Two small servo motors in the robot's forearm each drive a toothed belt. Each needs a mount that lets a fitter set the belt's tension and then holds it.

Take the motor's axis as origin, with x roughly along the belt. The motor has a 40 mm square flange, a 30 mm pilot 2.5 mm long, and two M4 clearance holes on a 46 mm circle at 45 and 225°. The casting has a recess of 81 × 47 mm with four M4 threads at x = ±31 and y = ±12 mm. An opening of 48 × 44 mm in the recess's floor, centred on the motor's axis, lets the motor through. The motor comes in from below the mount, the belt runs above it, and the pulley starts 10 mm above the motor's face.

Belt pull is 240 N at peak, so reckon with up to 480 N on the shaft. The room is closed and dry. Two per robot, 3,000 a year.

The mount has to slide, clamp and keep the shaft square, and a flat plate does all three. It is 78 × 44 mm, which leaves 1.5 mm each way in the recess for tensioning. Four slots of 8.5 × 4.5 mm allow slightly more than that, so the recess sets the limit.

Friction holds the tension. Four M4 screws at about 3 kN each give 4 × 3,000 × 0.15 = 1.8 kN, against 480 N of pull.

S235 plate of 4 mm takes the motor's M4 screws in tapped holes, stays flat under the belt's pull, and ends 6 mm below the pulley. A 30.3 mm hole centres the motor by its pilot.

Outline, slots and holes are laser cut, so 3,000 a year need no press tool. Tapping, tumbling and zinc plating finish it.

CAD program (FreeCAD, mm):

```python
"""Motor plate."""

import math
import FreeCAD as App
import Part
from FreeCAD import Vector

def polar(radius, angle, at=(0, 0)):
    return at[0] + radius * math.cos(math.radians(angle)), at[1] + radius * math.sin(math.radians(angle))


def ring(circle, count, first=0, at=(0, 0)):
    return [polar(circle / 2, first + k * 360 / count, at) for k in range(count)]


def grid(firsts, seconds):
    return [(a, b) for a in firsts for b in seconds]


def either(middle, half):
    return middle - half, middle + half


CLEAR = {3: 3.4, 4: 4.5, 5: 5.5, 6: 6.6, 8: 9, 10: 11, 16: 18, 20: 21}
# The flange of a servo motor.
FRAME_40 = {"pilot": 30, "circle": 46, "screw": 4, "screws": 2}


def motor_bolts(frame, at=(0, 0)):
    return ring(frame["circle"], frame["screws"], 45, at)


MOTOR_PLATE, PLATE_SLOTS = (78, 44, 4), grid(either(0, 31), either(0, 12))


def pierce(d, spots):
    """Round holes through the plate."""
    return [Part.makeCylinder(d / 2, MOTOR_PLATE[2], Vector(x, y, 0)) for x, y in spots]


def slot(length, width, x, y):
    r = width / 2
    half = length / 2 - r
    a, b = Vector(x - half, y - r, 0), Vector(x + half, y - r, 0)
    c, d = Vector(x + half, y + r, 0), Vector(x - half, y + r, 0)
    outline = Part.Wire([
        Part.LineSegment(a, b).toShape(),
        Part.Arc(b, Vector(x + half + r, y, 0), c).toShape(),
        Part.LineSegment(c, d).toShape(),
        Part.Arc(d, Vector(x - half - r, y, 0), a).toShape(),
    ])
    return Part.Face(outline).extrude(Vector(0, 0, MOTOR_PLATE[2]))


length, width, thickness = MOTOR_PLATE
plate = Part.makeBox(length, width, thickness, Vector(-length / 2, -width / 2, 0))
plate = plate.makeFillet(5, [e for e in plate.Edges if abs(e.BoundBox.ZLength - thickness) < 0.01])

holes = pierce(FRAME_40["pilot"] + 0.3, [(0, 0)])
holes += pierce(FRAME_40["screw"], motor_bolts(FRAME_40))
holes += [slot(8.5, CLEAR[4], x, y) for x, y in PLATE_SLOTS]  # the slots tension the belt
plate = plate.cut(holes)

result = plate
Part.show(result)
```
